- Fixed core of a radial magnetic bearing that holds the lower end of a rotor in two axes.
- Rotor journal: 29 across, laminated, 58,800 rpm; magnetic gap 0.25.
- Column: 61 bore with a stop above; the core must sit tight in it.
- Coils: 110 turns on each of eight poles, paired into four magnets, 1.5 A at peak.
- Pull needed from one magnet: 28 N, twice the rotor's weight.
- Leads from above pass outside the core at 0°, 135°, 180° and 270°, in bundles up to 3 mm. An assembly bar also has to line its poles up with those of other cores.
- Core and coils together have 21 mm of axial room.
- Potted in epoxy, fore-vacuum; 1,000 a year.

Control currents change fast, so solid iron would lose force to eddy currents. The core is a stack of 0.35 mm electrical steel, stamped, bonded, then ground on bore and outside.

**Force.** Each pole is 7 wide and 10 high. At 1.5 A the gap holds μ₀ · 110 · 1.5 / 0.25 mm = 0.83 T, and a pair of poles pulls 35 N against the 28 asked.

**Fits.** The bore is 29.5, for the 0.25 gap. The outside is 61.08, so it shrinks into the column by 0.08.

**Leads.** Eight notches, 4 wide, are cut into the rim. They lie behind the poles, where the iron is deepest, and 3.5 mm remains between notch and coil window. A pole's flux crossing there reaches 0.83 · 7 / 3.5 = 1.7 T at peak, which this steel still carries. One notch behind every pole also gives the assembly bar its place.

The part in CadQuery (millimetres):

```python
"""Lower bearing core."""

import cadquery as cq

LOWER_BEARING = dict(z=74, h=10, d=61)
CORE_SHRINK = 0.08
RADIAL_GAP = 0.25
POLES = dict(count=8, tooth=7, inner=16, outer=24.5, end_turns=3.5)
NOTCH_W, NOTCH_FLOOR = 4, 26.5  # channels for the leads; 3.5 of iron stays for the flux
JOURNAL_D = 29


def lead_notches(count, height):
    return (
        cq.Workplane("XY")
        .polarArray(NOTCH_FLOOR + NOTCH_W, 0, 360, count)
        .slot2D(2 * NOTCH_W, NOTCH_W)
        .extrude(height)
    )


stock = 0
core = LOWER_BEARING

ring = (
    cq.Workplane("XY")
    .circle((core["d"] + CORE_SHRINK) / 2 + stock)
    .circle(POLES["outer"])
    .extrude(core["h"])
)
teeth = (
    cq.Workplane("XY")
    .polarArray(NOTCH_FLOOR / 2, 0, 360, POLES["count"])
    .box(NOTCH_FLOOR, POLES["tooth"], core["h"], centered=(True, True, False))
)
bore = cq.Workplane("XY").circle(JOURNAL_D / 2 + RADIAL_GAP - stock).extrude(core["h"])

result = ring.union(teeth).cut(bore).cut(lead_notches(POLES["count"], core["h"]))
```
